- Job: an outer member of two bench frames in a laboratory station. One shape must serve both places; 10 are needed a year.
- Datum: the rail's front end. It lies on the bench along its whole length.
- In the left frame, 30 mm square members meet its inner side at 190 and 391 mm, and a post stands on it at 153 mm. A box is screwed to its outer side at 259 and 433 mm.
- In the right frame, 30 mm square members meet its inner side at 74 and 332 mm. A box is screwed to its outer side at 24 and 50 mm.
- All joints use M6 screws, 15 mm above the bench on the sides. Corner brackets reach 30 mm beyond each member or post.
- Users shift these units along the rail to suit a job.
- Bar clamps hold the rail to the bench and need about 100 mm of free top.
- The post brings down no more than 30 N. Dry room, wiped down.

Joints on three faces, at places that may shift, call for a continuous slot and not drilled holes. The rail is therefore sawn from 30 x 30 mm aluminium profile, black anodised, with a slot in each face. The slot is 8.2 mm wide at its mouth and takes M6 slot nuts. Its centre lies 15 mm above the bench, as the screws require.

The bench carries the rail along its whole length, so 30 N from the post doesn't bend it, and the section follows from the joints.

One length of 500 mm serves both frames. In the left one the post's front bracket begins at 108 mm, which leaves the front end free for a bar clamp. In the right one the last bracket ends at 377 mm, which leaves 123 mm at the rear. Both ends are plain square cuts, with no machining after the saw.

The model, in CadQuery:

```python
"""Side rail. z runs along it from its front end; x = y = 0 is the middle of the section, 15 mm above the bench once the rail lies down."""

import cadquery as cq

PROFILE, PROFILE_R, PROFILE_BORE, PROFILE_VOID, PROFILE_VOID_AT = 30, 2, 6.8, 4, 11.6
SLOT = [(4.1, 15), (4.1, 12.8), (8.25, 12.8), (8.25, 9.9), (4.35, 6)]
SIDE_L = 500


def both_sides(points):
    return points + [(-u, v) for u, v in reversed(points)]


length = SIDE_L

rail = (
    cq.Workplane("XY")
    .rect(PROFILE, PROFILE)
    .extrude(length)
    .edges("|Z")
    .fillet(PROFILE_R)
    .faces(">Z")
    .workplane(origin=(0, 0, length))
    .hole(PROFILE_BORE)
    .rarray(2 * PROFILE_VOID_AT, 2 * PROFILE_VOID_AT, 2, 2)
    .hole(PROFILE_VOID)
)

slot = cq.Workplane("XY").polyline(both_sides(SLOT)).close().extrude(length)
for i in range(4):
    rail = rail.cut(slot.rotate((0, 0, 0), (0, 0, 1), 90 * i))

result = rail
```
